- The part gives a rubber seal something to press on along the top and the bottom edge of a sheet-steel door, 574 mm wide.
- Datum: the door's outside skin for depth, and the outside of its top or bottom flange for height.
- That flange is 2 mm thick and ends 40 mm deep. It has no lip of its own.
- The door's side edges do have lips. Their backs lie 42 mm deep, and 530 mm is free between them. The seal must meet one level all round.
- The seal touches the door from 5 to 19 mm in from the flange's outside and pushes with 50 N per metre.
- The bend between skin and flange must stay clear.
- Outdoor use, -15 to 40 °C.
- 300 a year, two for each door.

The seal needs a flat land at the same depth as the side lips, on an edge that has only a plain flange. A small angle welded inside the flange supplies it.

One leg lies on the flange's inner face, from 10 to 42 mm deep. It overlaps the flange by 30 mm, enough for a row of spot welds, and starts well clear of the door's bend. The other leg stands 18 mm high with its back at 42 mm, level with the side lips. It reaches 2 + 18 = 20 mm in from the flange's outside, 1 mm past the seal.

The angle is 529 mm long and drops between the lips with 0.5 mm to spare at each end, so the land is nearly unbroken at the corners.

The load is small: 50 N/m × 0.53 m = 26 N. The 2 mm sheet is ample for that. Each angle is a laser-cut strip with one bend.

CAD program (CadQuery, mm):

```python
"""Control door angle.

y is the depth from the door's outside skin. z = 0 is the flange's inner face, 2 mm in from its outside.
"""

import cadquery as cq

SHEET = 2
RELIEF = 5
DOOR_GAP, DOOR_DEPTH, DOOR_RETURN, DOOR_ANGLE_H = 3, 42, 22, 18
CONTROL_W = 580

width = CONTROL_W

result = (
    cq.Workplane("YZ")
    .polyline([
        (2 * RELIEF, 0),
        (DOOR_DEPTH, 0),
        (DOOR_DEPTH, DOOR_ANGLE_H),
        (DOOR_DEPTH - SHEET, DOOR_ANGLE_H),
        (DOOR_DEPTH - SHEET, SHEET),
        (2 * RELIEF, SHEET),
    ])
    .close()
    .extrude(width / 2 - DOOR_GAP - DOOR_RETURN - 0.5, both=True)
    # the bend: inner radius is the sheet thickness
    .edges(cq.selectors.NearestToPointSelector((0, DOOR_DEPTH - SHEET, SHEET)))
    .fillet(SHEET)
    .edges("|X and >Y and <Z")
    .fillet(2 * SHEET)
)
```
